Air from a 120 mm square fan must take 140 W out of eight upright 6 mm heat-pipe legs, each of which buckles at about 0.4 kN. Measured from the centre of the processor's lid, the legs stand at x = -32 and 50 for y = -10.8 and 3.6, and at x = 32 and -50 for y = -3.6 and 10.8, with tips at z = 158.5; the fan rests against y = -23 from z = 41 to 161, and a cover above hooks into 8 mm holes at x = ±18 under a top surface at z = 154. Clip wires of 1.2 mm sit at x = ±57, y = -14 and pull forward with 6.5 N each, a 6 mm screwdriver passes down at y = ±23.5 with the fan off, the room ends at y = 38, and 200,000 sets a year may weigh 400 g each.

Copper plates would weigh about 1.1 kg, so these are aluminium 1050: 41 of them, 0.5 mm thick, at 2.7 mm pitch. They are 120 mm wide to match the fan and 52 mm deep, and give about 0.45 m².

Each is stamped from bare coil with collars drawn to 5.9 mm, 0.1 mm tight on the pipes. They go on singly, because the legs could not bear the force of 41 press fits at once. Folded sides set the spacing and keep air from leaking out over 30 mm of the depth.

Bays 3 mm deep in front and 10 mm deep behind let the screwdriver through. The clip grooves slope 20° inward and forward, so the wire's pull draws it deeper, and their front lips are rounded to 1.2 mm to lead it in.

The model, in CadQuery:

```python
"""Fin stack. z = 0 is the underside of the lowest plate, 45.5 mm above the processor's lid."""

from math import cos, radians, sin, tan
import cadquery as cq

BASE_W = 58
PIPES = 4
PIPE_D = 6
PIPE_PITCH = 7.2
NARROW_X = 32
WIDE_X = 50
FINS, FIN_T, FIN_PITCH, FIN_Z = 41, 0.5, 2.7, 45.5
FIN_W, FIN_FRONT, FIN_BACK = 120, -23, BASE_W / 2
FIN_TOP = FIN_Z + (FINS - 1) * FIN_PITCH + FIN_T
FIN_TIGHT = 0.1  # each plate's collars are pressed over the pipes
FIN_HOLE = PIPE_D - FIN_TIGHT
FRONT_BAY, BACK_BAY = (8, 30, 3), (6, 16, 10)  # screwdriver bays: half floor, half mouth, depth
FLANGE_Y = (-6, 24)  # folded sides of the fins
GROOVE_X, GROOVE_Y, GROOVE_W, GROOVE_ANGLE = 57, -14, 2.5, 20  # undercut seat of a clip
GROOVE_LEAD = 1.2  # its round lip leads the wire in
HOOK_X = 18
HOOK_HOLE = 8
CLIP_D = 1.2


def polar(r, angle):
    return cq.Vector(r * cos(radians(angle)), r * sin(radians(angle)))


def lean(height, angle):
    return height * tan(radians(angle))


def mirrored(half):
    """A whole outline from its right half, as (x, y, corner radius)."""
    return [*half, *((-x, y, r) for x, y, r in reversed(half))]


def plate(corners, thickness):
    """A plate from (x, y, corner radius)."""
    body = cq.Workplane("XY").polyline([c[:2] for c in corners]).close().extrude(thickness)
    for radius in sorted({c[2] for c in corners} - {0}, reverse=True):
        spots = [cq.Vector(x, y, thickness / 2) for x, y, r in corners if r == radius]
        body = (
            body.edges("|Z")
            .filter(lambda e: any((e.Center() - s).Length < 1e-4 for s in spots))
            .fillet(radius)
        )
    return body


PIPE_Y = [(k - (PIPES - 1) / 2) * PIPE_PITCH for k in range(PIPES)]
LEGS = [(x * (-1) ** k, y) for k, y in enumerate(PIPE_Y) for x in (-NARROW_X, WIDE_X)]
HOOKS = [(-HOOK_X, 0), (HOOK_X, 0)]


def fin_outline():
    side, out, back = FIN_W / 2, polar(1, GROOVE_ANGLE), polar(GROOVE_W, GROOVE_ANGLE + 90)
    near = cq.Vector(GROOVE_X, GROOVE_Y) - (out + back.normalized()) * (CLIP_D / 2)
    far = near + back
    groove = [
        (side, near.y + lean(side - near.x, GROOVE_ANGLE), GROOVE_LEAD),
        (near.x, near.y, 0.5),
        (far.x, far.y, 0.5),
        (side, far.y + lean(side - far.x, GROOVE_ANGLE), 0.5),
    ]
    return mirrored([
        (FRONT_BAY[0], FIN_FRONT + FRONT_BAY[2], 4),
        (FRONT_BAY[1], FIN_FRONT, 4),
        (side, FIN_FRONT, 4),
        *groove,
        (side, FIN_BACK, 4),
        (BACK_BAY[1], FIN_BACK, 4),
        (BACK_BAY[0], FIN_BACK - BACK_BAY[2], 4),
    ])


# Separate plates, pressed on one by one and locked by tongues in their folded sides, drawn as one solid
height = FIN_TOP - FIN_Z
fin = plate(fin_outline(), FIN_T).val()
fins = (
    cq.Workplane("XY")
    .pushPoints([(0, 0, k * FIN_PITCH) for k in range(FINS)])
    .eachpoint(lambda loc: fin.moved(loc))
)

result = (
    cq.Workplane("XY")
    .pushPoints([(s * (FIN_W - FIN_T) / 2, sum(FLANGE_Y) / 2) for s in (-1, 1)])
    .rect(FIN_T, FLANGE_Y[1] - FLANGE_Y[0])
    .pushPoints(LEGS)
    .circle(FIN_HOLE / 2 + FIN_T)
    .extrude(height)
    .union(fins)
)
holes = (
    cq.Workplane("XY")
    .pushPoints(LEGS)
    .circle(FIN_HOLE / 2)
    .pushPoints(HOOKS)
    .circle(HOOK_HOLE / 2)
    .extrude(height)
)
result = result.cut(holes)
```
